Each door of an outdoor switchgear cabinet is held open at 120° by a stay. I need its link, which joins a fixed pivot on the cabinet to a sliding pin on the door.

Datum: the door's hinge axis, door shut. Pivot and pin both lie on a line 28 mm behind the axis and parallel to the door, the pivot 250 mm along it and the pin 630 mm. At 120° the pin meets the end of its slot, 188 mm along the door. Both are 10 mm in diameter; the link turns on the pivot, and the pin is fixed in it.

Above the link is a beam, and 12 mm below that the door's slotted rail, 3 mm thick. The pin's 5 mm collar also needs room there. Under the rail is a spring, 0.8 mm thick; at 120° its eye drops round the pin's head, 2 mm below the rail, and keeps the door from blowing shut.

Wind may push either way with 150 N at the wider door's edge, 870 mm from the axis. The link then acts at 111 mm: 150 × 870 / 111 = 1.18 kN, pull or push. -45 to +40 °C; two doors a unit, 800 links a year.

Push is the harder case for a flat link, and sets its thickness. The holes are 630 - 250 = 380 mm apart, and a bar that long can buckle.

With a section of 24 × 5 mm in S235, the second moment of area is 24 × 5³ / 12 = 250 mm⁴. It buckles at π² × 210,000 × 250 / 380² = 3.6 kN, three times the load. A 3 mm link would give way at 0.8 kN. Five millimetres also leaves room for the pin's collar between beam and rail.

In a pull the pin bears on the rail 2.5 + 5 + 1.5 = 9 mm below the link's middle, which also bends the link: 1,180 × 9 / (24 × 5² / 6) = 106 MPa, against a yield of 235. In a push it bears mostly on the spring's eye, 2.5 + 5 + 3 + 2.4 = 12.9 mm below the link's middle. That bends the link with at most 1,180 × 12.9 / 100 = 152 MPa, and the thrust adds 1,180 / (24 × 5) = 10 MPa, which is still under the yield.

Both holes are 10.2 mm. One turns on the pivot with 0.2 mm of play, and the other takes the pin, which is plug-welded in. The ends are full half rounds, so no corner catches as the link swings.

The link is laser-cut flat. It is zinc-plated after the pin is welded, so that the weld is protected too.

The part in CadQuery (millimetres):

```python
"""Stay link. The origin is on the pivot's axis, at the link's underside; z is up, and the pin lies toward -y."""

import cadquery as cq

STAY_L = 380
STAY_W = 24
STAY_LINK_T = 5
STAY_PIN_D = 10
STAY_PLAY = 0.2


result = (
    cq.Workplane("XY")
    .center(0, -STAY_L / 2)
    .slot2D(STAY_L + STAY_W, STAY_W, 90)
    .extrude(STAY_LINK_T)
    .pushPoints([(0, STAY_L / 2), (0, -STAY_L / 2)])
    .circle((STAY_PIN_D + STAY_PLAY) / 2)
    .cutThruAll()
)
```
